The robot charges by parking over two contacts, and its own two contacts need a carrier that keeps them off the steel floor plate. They carry 24 V at up to 5 A. Mopped floors mean damp air.

Datum: the plate's top face, midway between the contacts. These sit at x ±18 and hang down through 22 mm holes in the plate. Each has a 14 mm head whose shoulder should end level with the plate's top, and an M5 stud that rises 16 mm from there and takes a nut 4.7 high plus a cable lug. The plate has M4 threads at (0, ±6).

It is tight up there: other parts begin 13 mm away in front and behind, and washers on the bumper's rods slide past 28 mm to the left and right. The dock presses the contacts up only lightly. 300 a year.

A flat insulating block on top of the plate is enough: the heads' shoulders bear against its underside, so they end level with the plate. I saw it from acetal bar and drill it. Acetal takes up very little water and keeps its size in damp air. But it creeps under a tight nut, which then slackens, and a loose cable lug runs hot. So each nut needs a conical spring washer between it and the lug.

It is 52 × 24 × 8. The length stops 2 mm short of the sliding washers, and the width leaves 1 mm in front and behind. The 22 mm holes reach out to 29 mm, so a narrow crescent of each stays open at the block's ends; the washers don't allow more.

At 8 mm thick, 16 mm of stud leaves 3.3 under the nut: about 1 for the cable lug and up to 1.6 for the spring washer. The contact holes are 5.5 mm. They hold the 14 mm heads in the middle of the plate's holes, with about 4 mm of air to the steel. Two 4.5 mm holes take the fixing screws, between the contacts where the plate is solid.

The model, in build123d:

```python
"""Contact block."""

from build123d import *

CLEAR = {3: 3.4, 4: 4.5, 5: 5.5, 6: 6.6}  # clearance holes; a tapped hole is drawn at its thread's diameter
SIDES = (1, -1)
CONTACT_X = 18
CONTACT_BLOCK = (52, 24, 8)
CONTACT_SCREWS = 6
UP = (Align.CENTER, Align.CENTER, Align.MIN)
CUT = Mode.SUBTRACT


def holes(points, d):
    return [Pos(x, y) * Face(Wire.make_circle(d / 2)) for x, y in points]


def prism(faces, low, high, plane=Plane.XY):
    """Cutters: the faces, drawn on that plane, from low to high along its normal."""
    return [Solid.extrude(plane.offset(low) * face, plane.z_dir * (high - low)) for face in faces]


with BuildPart() as block:
    Box(*CONTACT_BLOCK, align=UP)
    add(prism(holes([(s * CONTACT_X, 0) for s in SIDES], CLEAR[5]) + holes([(0, s * CONTACT_SCREWS) for s in SIDES], CLEAR[4]), -1, CONTACT_BLOCK[2] + 1), mode=CUT)

result = block.part
```
